In a toy robot's head a circuit board, 51.6 × 42 × 1.6 mm, stands upright behind the face and needs a support that takes 35 N from a plug pushed in above and 1.6 N on each of two buttons. From the shoulder's top, the centre line and the face's front, in mm: the board's lower edge is at 29.5, its rear at 2.9, and the buttons are 20 out at 50.5. Clips hang from its lower edge 11.4 and 21.6 out on both sides, and one more in the middle when a sensor is in use, each about 6 wide just below the board and 9 further down. The shoulder is a 1 mm sheet with slots 1.6 wide, 17 out, running from 7.5 to 18.8 and from 24 to 35.3 back; the head's rear wall starts at 39. The open mouth below the board, 52 wide, should look closed. Children fit it by hand, and 10,000 are made a year.

Only the gaps between the clips are free under the board, so that is where the support stands: two upright cheeks, 17 mm out, each doubled by a rib. Four edges of 1 mm card carry the board, at 35/(4 × 1.6) = 5.5 N/mm². That is high for card edges and needs a test.

The ledge is 5.5 mm high under the board and then slopes back, so that the clips' thicker part hangs in front of it. The cheeks rise behind the board to 51.5 mm, 3 mm beside the buttons, so a press hardly bends the board. Above that their edge slopes back and leads the board in.

Four hooks drop through the shoulder's slots and slide 5 mm forward. They also hold the rear down, since the load lies in front of the cheeks' feet.

A shelf folded from the rear wall ties the cheeks together. A 54 mm wide chin closes the mouth up to 20 mm; between chin and board the rear wall closes only the middle 35 mm. All of it is one die-cut, creased blank.

The model, in CadQuery:

```python
"""Board cradle. The chin, and two doubled cheeks that hook into the shoulder, carry the board and back its eye buttons."""

import math

import cadquery as cq

T = 1
CREASE_R = T  # inside a fold
FOLD = CREASE_R + T  # outside a fold
PLAY = 0.3  # between two sheets that slide past each other
TIGHT = 0.1  # where a lock seats
RELIEF = 3  # the narrowest waste beside a tab or prong
SMALL_HOOK = 6  # neck of the hooks, which pass their slots freely and are then slid home
HOOK_H, SLIDE, HOOK_LEAD = 5, 5, 1.5  # a hook's depth, its slide and its lead-in
CATCH = 0.8
BODY_D = 40
BACK_Y = BODY_D - T
CRADLE_HOOKS = (10.5, 27)
EYE_Z = 50.5
CHIN_W, CHIN_H, CHIN_Y = 54, 20, 5.5
CRADLE_W, LEDGE_H = 35, 5.5  # the cheeks stand between the clips, close behind the eye buttons
SHELF_Z, SHELF_Y, POST_Y, POST_Z, CHEEK_FOLD_Z = 40, 8, 15, 55, 26
BOARD_H = 42
BOARD_T = 1.6
BOARD_Y = T + 0.3  # its front: the switches' legs bear on the face
X, Y, Z = cq.Vector(1, 0, 0), cq.Vector(0, 1, 0), cq.Vector(0, 0, 1)


def at_x(x):
    """Workplane with y, z; it extrudes toward +x."""
    return cq.Workplane("YZ", origin=(x, 0, 0))


def at_y(y):
    """Workplane with x, z; it extrudes toward the front."""
    return cq.Workplane("XZ", origin=(0, y, 0))


def at_z(z):
    """Workplane with x, y; it extrudes upward."""
    return cq.Workplane("XY", origin=(0, 0, z))


def panel(plane, u0, u1, v0, v1):
    """A rectangular sheet between its edges."""
    return plane.center((u0 + u1) / 2, (v0 + v1) / 2).rect(u1 - u0, v1 - v0).extrude(T)


def outline(plane, *corners):
    """A straight-edged sheet."""
    return plane.polyline(corners).close().extrude(T)


def hook(plane, u, neck=SMALL_HOOK, throat=T + TIGHT):
    """A hook with its root at u, standing out downward; its nose points to the front, behind a sheet that fills its throat."""
    heel, toe, top = -neck / 2, neck / 2 + SLIDE - PLAY, throat + HOOK_H
    corners = [(0, heel), (top - HOOK_LEAD, heel), (top, heel + HOOK_LEAD), (top, toe - HOOK_LEAD), (top - HOOK_LEAD, toe),
               (throat + T, toe), (throat, toe - HOOK_LEAD), (throat, neck / 2), (0, neck / 2)]
    return outline(plane, *[(u - b, -a) for a, b in corners])


def crease(corner, length, one, other):
    """A square fold. corner: the middle of its outer edge, as if it were sharp; one, other: the ways in which the two panels leave it."""
    middle = math.sqrt(0.5)
    origin = cq.Vector(corner) + (one + other) * FOLD
    return (
        cq.Workplane(cq.Plane(origin=origin, xDir=-one, normal=one.cross(other)))
        .moveTo(CREASE_R, 0)
        .lineTo(FOLD, 0)
        .threePointArc((FOLD * middle, FOLD * middle), (0, FOLD))
        .lineTo(0, CREASE_R)
        .threePointArc((CREASE_R * middle, CREASE_R * middle), (CREASE_R, 0))
        .close()
        .extrude(length / 2, both=True)
    )


side, rear = CRADLE_W / 2, BACK_Y - PLAY
flat, rib = side - FOLD, side - T - PLAY
floor, front, behind = rib - FOLD, CHIN_Y + FOLD, BOARD_Y + BOARD_T
seat, rib_y = EYE_Z - BOARD_H / 2, (front + RELIEF, rear - FOLD - HOOK_H - T)
ledge = [(behind, seat), (PLAY, seat), (PLAY, seat - LEDGE_H), (CHIN_Y, CHIN_H + T), (front, CHIN_H + T)]

# rear wall
cradle = panel(at_y(rear), 0, flat, FOLD, SHELF_Z - FOLD)
cradle = cradle.union(crease((floor / 2, rear, 0), floor, Z, -Y))

# floor
cradle = cradle.union(panel(at_z(0), 0, floor, front, rear - FOLD))
cradle = cradle.union(crease((floor / 2, CHIN_Y, 0), floor, Y, Z))

# chin
chin = panel(at_y(CHIN_Y + T), 0, CHIN_W / 2, FOLD, CHIN_H).union(
    panel(at_y(CHIN_Y + T), floor + T, CHIN_W / 2, 0, FOLD)
)
cradle = cradle.union(chin)
cradle = cradle.union(crease((rib, sum(rib_y) / 2, 0), rib_y[1] - rib_y[0], -X, Z))

# rib, which doubles the cheek's ledge
cradle = cradle.union(
    outline(at_x(rib - T), *ledge, (rib_y[0], CHIN_H - T), (rib_y[0], FOLD), (rib_y[1], FOLD), (rib_y[0], seat + RELIEF),
            (behind + T, seat + RELIEF), (behind, seat + T))
)
cradle = cradle.union(crease((side, rear, (FOLD + T + CHEEK_FOLD_Z) / 2), CHEEK_FOLD_Z - FOLD - T, -X, -Y))

# cheek; its post leads the board in, and has a lip that the shelf tucks under
cheek = outline(at_x(side - T), *ledge, (front, 0), (rear - FOLD - T, 0), (rear - FOLD - T, SHELF_Z - T), (POST_Y, SHELF_Z - T),
                (POST_Y, SHELF_Z + PLAY), (POST_Y + PLAY + CATCH, SHELF_Z + PLAY), (POST_Y - RELIEF, POST_Z), (front, POST_Z),
                (behind, EYE_Z + T))
cheek = cheek.union(panel(at_x(side - T), rear - FOLD - T, rear - FOLD, FOLD + T, CHEEK_FOLD_Z))
for y in CRADLE_HOOKS:
    cheek = cheek.union(hook(at_x(side - T), y))
cradle = cradle.union(cheek)
cradle = cradle.union(crease((flat / 2, rear, SHELF_Z), flat, -Z, -Y))

# shelf, whose slots tie the cheeks together
shelf = (
    panel(at_z(SHELF_Z - T), 0, flat, SHELF_Y, rear - FOLD)
    .union(panel(at_z(SHELF_Z - T), flat, side + PLAY + RELIEF, SHELF_Y, rear - FOLD - RELIEF))
    .cut(panel(at_z(SHELF_Z - T), side - T - PLAY, side + PLAY, SHELF_Y, POST_Y + PLAY))
)
cradle = cradle.union(shelf)

result = cradle.mirror("YZ", union=True)
```
